Roof over the right wheel of a floor-cleaning robot. It closes the wheel well, holds the swinging wheel arm in its pivots and limits its travel.

Datum: floor under the robot's centre; x right, y forward, z up, in mm.
- Chassis well: x 105.5 to 149.2, y −38 to 76, rim at z 35. Bosses level with the rim, with 2.3 pilots, at (126, −46.5), (157.5, 8) and (113, 82.5).
- Arm pivot: y 58, z 35; the chassis holds the lower halves. Journals: 28.1 at the inner wall, 8 at the outer.
- Arm top at z 57.2 when up; it drops 29°.
- Tyre: 70 across, x 107.5 to 127.5, axle at y 0, z 35.
- Arm's horn: 9.5 wide, x 144.5 to 146.5, rising through the roof, 14° forward when up. Its peg reaches in to x 136.5.
- Spring anchor: (145.5, −25, 66.5), 9.4 N forward.
- Microswitch: holes at (136.75, 42.7) and (130.25, 42.7).
- Deck underside: z 71 within 141 of the robot's centre, z 73 beyond.
- Wheel load 18 N; dust and hair.
- 60,000 yearly.

The job is a lid with several accurate places on it, so one ABS moulding does it all. It is a box open downward, with walls 2.3 mm thick at the rim and a 2 mm roof.

Its rim lies at z 35, the height of the pivot axis. Each bearing is then half in the chassis and half here: the arm drops in from above, and the half-round notches need no slides in the mould.

The roof's underside at 57.2 is the arm's upper stop. The rear edge of the horn's slot, at y 46.6, stops it after 29°.

The tyre reaches z 70 and the deck starts at 71, which leaves no room for a roof there. A collar open at the top surrounds the tyre instead and ends at 70.7.

The spring pulls 7.3 mm above the roof. A bare 4.4 mm post would see 9.4 × 7.3/8.4 = 8 MPa for years and could creep, so crossed ribs brace it to 1.2 mm below the hook.

The microswitch gets one moulded pin and one screw. Three ears take the housing's screws.

The part in build123d (millimetres):

```python
"""Right wheel housing."""

import math
from build123d import *

THIN = 2  # covers and small housings
DRAFT, SLIGHT = 1, 0.6  # degrees; the second in the switch screw's pilot
PLAY = 0.2  # between mouldings that move
CLEAR = 3.2
SIDES = (1, -1)  # right, left
DECK = 75
UNDER_DECK = DECK - THIN
UNDER_TRAY = UNDER_DECK - THIN  # the deck's underside is 2 lower within 141 of the robot's centre
SWITCH_PITCH = 6.5
SWITCH_PIN = 1.85
SWITCH_PILOT = 1.6
SWITCH_PRESSED = 6.1
MOTOR_PINION, FIRST_WHEEL = (0.5, 12), (0.5, 52)
FIRST_PINION, SECOND_WHEEL = (0.6, 12), (0.6, 48)
SECOND_PINION = (0.8, 13)
WHEEL_GEAR = (0.8, 47)
CASE_DEPTH = 16


def centres(pinion, wheel):
    return pinion[0] * (pinion[1] + wheel[1]) / 2


def polar(r, angle, about=(0, 0)):
    return about[0] + r * math.cos(math.radians(angle)), about[1] + r * math.sin(math.radians(angle))


FIRST_X = centres(MOTOR_PINION, FIRST_WHEEL)
SECOND_X = FIRST_X + centres(FIRST_PINION, SECOND_WHEEL)
ARM = SECOND_X + centres(SECOND_PINION, WHEEL_GEAR)
TRACK = 235
WHEEL_R = 35
WHEEL_W = 20
ARM_X = TRACK / 2 + WHEEL_W / 2 + 1
ARM_R = 22.2
ARM_DROP = 29  # degrees: the wheel falls 28
SLEEVE_D = 28.6
STUB_D = 8
HORN_LEAN = 14
HORN_W = 9.5
HORN_PEG = 28.5
WELL_X, WELL_Y, WELL_WALL = (105.5, 149.2), (-38, 76), 2.3
HOUSING_ROOF = WHEEL_R + ARM_R
HOUSING_SCREWS = [(126, -46.5), (157.5, 8), (113, 82.5)]
SPRING_X = ARM_X + CASE_DEPTH + THIN / 2
SPRING_POST_Y = -25
SPRING_Z = 66.5
SIDE = Plane.YZ  # sketches of (y, z), heights along x


def disc(d, at=(0, 0)):
    with BuildSketch() as sketch:
        with Locations(tuple(at)):
            Circle(d / 2)
    return sketch.face()


def discs(d, places):
    return [disc(d, at) for at in places]


def poly(points, r=0):
    """A polygon; r rounds all its corners, or each by its own radius."""
    points = [tuple(p) for p in points]
    radii = r if isinstance(r, (list, tuple)) else [r] * len(points)
    turning = sum(a[0] * b[1] - a[1] * b[0] for a, b in zip(points, points[1:] + points[:1]))
    with BuildSketch() as sketch:
        Polygon(*(points if turning > 0 else points[::-1]), align=None)
        for corner, radius in zip(points, radii):
            if radius:
                fillet(sketch.vertices().sort_by_distance((*corner, 0))[0], radius)
    return sketch.face()


def rect(x, y, r=0):
    (x0, x1), (y0, y1) = sorted(x), sorted(y)
    return poly([(x0, y0), (x1, y0), (x1, y1), (x0, y1)], r)


def span(middle, width):
    return middle - width / 2, middle + width / 2


def grown(limits, by):
    return min(limits) - by, max(limits) + by


def handed(limits, side):
    return tuple(side * v for v in limits)


def lobes(*circles):
    """The outline that a band takes round circles (x, y, r), given anticlockwise."""
    normals = []
    for (x0, y0, r0), (x1, y1, r1) in zip(circles, circles[1:] + circles[:1]):
        normals.append(math.degrees(math.atan2(y1 - y0, x1 - x0) - math.acos((r0 - r1) / math.hypot(x1 - x0, y1 - y0))))
    with BuildSketch() as sketch:
        with BuildLine():
            for k, (x, y, r) in enumerate(circles):
                come, go, following = normals[k - 1], normals[k], circles[(k + 1) % len(circles)]
                ThreePointArc(polar(r, come, (x, y)), polar(r, come + (go - come) % 360 / 2, (x, y)), polar(r, go, (x, y)))
                Line(polar(r, go, (x, y)), polar(following[2], go, following))
        make_face()
    return sketch.face()


def oblong(a, b, width):
    return lobes((*a, width / 2), (*b, width / 2))


def prism(outline, root, tip, draft=DRAFT, on=Plane.XY):
    """The outline at height root, drawn to height tip and narrowing by the draft."""
    solid = Solid.extrude(outline.face().moved(Location((0, 0, root))), (0, 0, tip - root))
    if draft:
        flanks = [face for face in solid.faces() if abs(face.normal_at().Z) < 0.5]
        solid = solid.draft(flanks, Plane((0, 0, root), z_dir=(0, 0, tip - root)), draft)
    return solid.moved(on.location)


def pad(outlines, root, tip, draft=DRAFT, on=Plane.XY, mode=Mode.ADD):
    outlines = outlines if isinstance(outlines, list) else [outlines]
    add([prism(outline, root, tip, draft, on) for outline in outlines], mode=mode)


def pocket(outlines, mouth, bottom, draft=DRAFT, on=Plane.XY):
    pad(outlines, mouth, bottom, draft, on, Mode.SUBTRACT)


def hole(d, places, start, end, on=Plane.XY):
    pocket(discs(d, places), start, end, 0, on)


def pilots(d, places, mouth, bottom, on=Plane.XY):
    pocket(discs(d, places), mouth, bottom, SLIGHT, on)


def well_outline(side, by=0):
    return rect(handed(grown(WELL_X, by), side), grown(WELL_Y, by), 6 + by)


def saddles(side):
    """Half of each pivot bearing is in the chassis, half in the housing."""
    hole(SLEEVE_D - 0.2, [(ARM, WHEEL_R)], side * (WELL_X[0] - 4), side * (WELL_X[0] + 2), SIDE)
    hole(STUB_D + PLAY, [(ARM, WHEEL_R)], side * (WELL_X[1] - 2), side * (WELL_X[1] + 4), SIDE)


HORN_STOP = ARM - (ARM_R + THIN) * math.tan(math.radians(ARM_DROP - HORN_LEAN)) - HORN_W / 2 / math.cos(math.radians(ARM_DROP - HORN_LEAN))
DROP_SWITCH = (ARM_X + 5, ARM - HORN_PEG * math.sin(math.radians(ARM_DROP - HORN_LEAN)) - 1.8 - SWITCH_PRESSED, HOUSING_ROOF + THIN)


def switch_holes(x, y):
    """The outer one takes a screw, the inner one a locating pin."""
    return [(x + side * math.copysign(SWITCH_PITCH / 2, x), y) for side in SIDES]


side = 1

top, tyre = HOUSING_ROOF + THIN, handed((WELL_X[0] + 0.6, ARM_X + 0.2), side)
ears, (screw, pin) = [(side * x, y) for x, y in HOUSING_SCREWS], switch_holes(side * DROP_SWITCH[0], DROP_SWITCH[1])
with BuildPart() as housing:
    pad(well_outline(side, WELL_WALL), WHEEL_R, top)
    pad([oblong(at, (side * 127, 19), 9) for at in ears], WHEEL_R, WHEEL_R + THIN)
    pocket(well_outline(side), WHEEL_R, HOUSING_ROOF)
    pad(rect(grown(tyre, 1.8), (-30.8, 32.8), 3), top, UNDER_TRAY - 0.3)
    pocket(rect(tyre, (-29, 31), 1.5), HOUSING_ROOF, UNDER_TRAY)
    pocket(rect(handed((ARM_X + 7, SPRING_X + 1.8), side), (HORN_STOP, WELL_Y[1] - 4)), HOUSING_ROOF, top, 0)
    pad(disc(4.4, (side * SPRING_X, SPRING_POST_Y)), top, UNDER_DECK - 0.5)
    pad([rect(span(side * SPRING_X, 1.8), (SPRING_POST_Y - 9, SPRING_POST_Y)), rect(span(side * SPRING_X, 8), span(SPRING_POST_Y, 1.8))], top, SPRING_Z - 1.2)  # braces the post up to the hook
    pad(disc(SWITCH_PIN, pin), top, top + 3, 0)
    pad(disc(4.6, screw), HOUSING_ROOF, HOUSING_ROOF - 2.8)
    pilots(SWITCH_PILOT, [screw], top, HOUSING_ROOF - 2.8)
    saddles(side)
    hole(CLEAR, ears, WHEEL_R, WHEEL_R + THIN)

result = housing.part
```
